- When either pole of a two-pole 400 V breaker flies open, this part turns the other pole's trip lever.
- Datum: the contact carriers' axis and the joint between the poles. Angles run from rearward to upward, contacts closed.
- Each wall at the joint has a recess, 28.6 mm across and 0.75 mm deep, round a flush 5 mm journal.
- Each wall has an arc slot, 3.3 mm wide at radius 11.7 mm, from 102° to 134° between the centres of its round ends. It must stay covered against hot gas.
- Each carrier pushes with a face at 97°. Each lever is pushed on a face at 112°. Both span radius 10.3 to 13 mm.
- The levers' faces lie 7 to 9.5 mm left of the joint and 17.5 to 20 mm right, and the carriers' cover at least that width.
- A carrier turns 21.6°. Turning a lever takes an estimated 40 N mm at most.
- 100,000 a year.

One part must pass a push either way between two live poles and keep the wall between them shut. A disc with a pin on each side does both, injection moulded in PBT-GF30 V0, which insulates.

The disc is 28 mm across. The slots end at radius 11.7 + 1.65 = 13.35 mm, so it covers them by 0.65 mm in every position. At 1.2 mm thick it has 0.15 mm free on each side, and its 5.2 mm bore turns on the journals.

The pins stand at radius 11.7 mm and 104°, between the carrier's face and the lever's, with up to 0.6 mm of lost motion. Push and reaction act about 27 mm apart, on opposite sides of the disc, and tilt it through its side play, which adds 0.15 / 14 × 27 = 0.3 mm. The 0.9 mm in all takes 4.4° of the carrier's 21.6°. They are 8.9 and 19.4 mm long, to cross the full width of each lever.

The long pin is the weak one. 40 / 11.7 = 3.4 N at its end gives 3.4 × 19.4 / 2.16 = 31 MPa at the 2.8 mm root. The mould parts through the disc, so both pins taper towards their ends.

The part in OpenSCAD (millimetres):

```openscad
// Trip coupler. A disc that turns between the poles on the main axis, and shuts the slots in their walls. The ear of the
// carrier that flies open drives its pin against the dog of the other pole's trip lever.

$fn = 96;

POLE = 27;
DRAFT = 0.6;
PLAY = 0.2;
HALF = POLE / 2;
LATCH_T = 1.6;
LATCH_X = 2.2;
TRIP_X = LATCH_X + LATCH_T + PLAY;
TRIP_T = 2.5;
COUPLER_R = 11.7;
COUPLER_ANGLE = 104;
COUPLER_D = 2.8;
DISC_R = 14;
DISC_T = 1.2;
JOURNAL_D = 5;

eps = 0.01;

// A pin that stands on z = 0, with the mould's draft. Its root sinks into the disc by eps.
module pin(length) {
    translate([0, 0, -eps])
        cylinder(h = length + eps,
                 r1 = COUPLER_D / 2 + eps * tan(DRAFT),
                 r2 = COUPLER_D / 2 - length * tan(DRAFT));
}

module coupler() {
    difference() {
        cylinder(r = DISC_R, h = DISC_T, center = true);
        cylinder(d = JOURNAL_D + PLAY, h = DISC_T + 2 * eps, center = true);
    }
    rotate([0, 0, COUPLER_ANGLE]) translate([COUPLER_R, 0, 0]) {
        translate([0, 0, -DISC_T / 2])
            mirror([0, 0, 1])
                pin(HALF - TRIP_X - DISC_T / 2);
        translate([0, 0, DISC_T / 2])
            pin(HALF + TRIP_X + TRIP_T - DISC_T / 2);
    }
}

// The main axis lies along x.
rotate([90, 0, 90]) coupler();
```
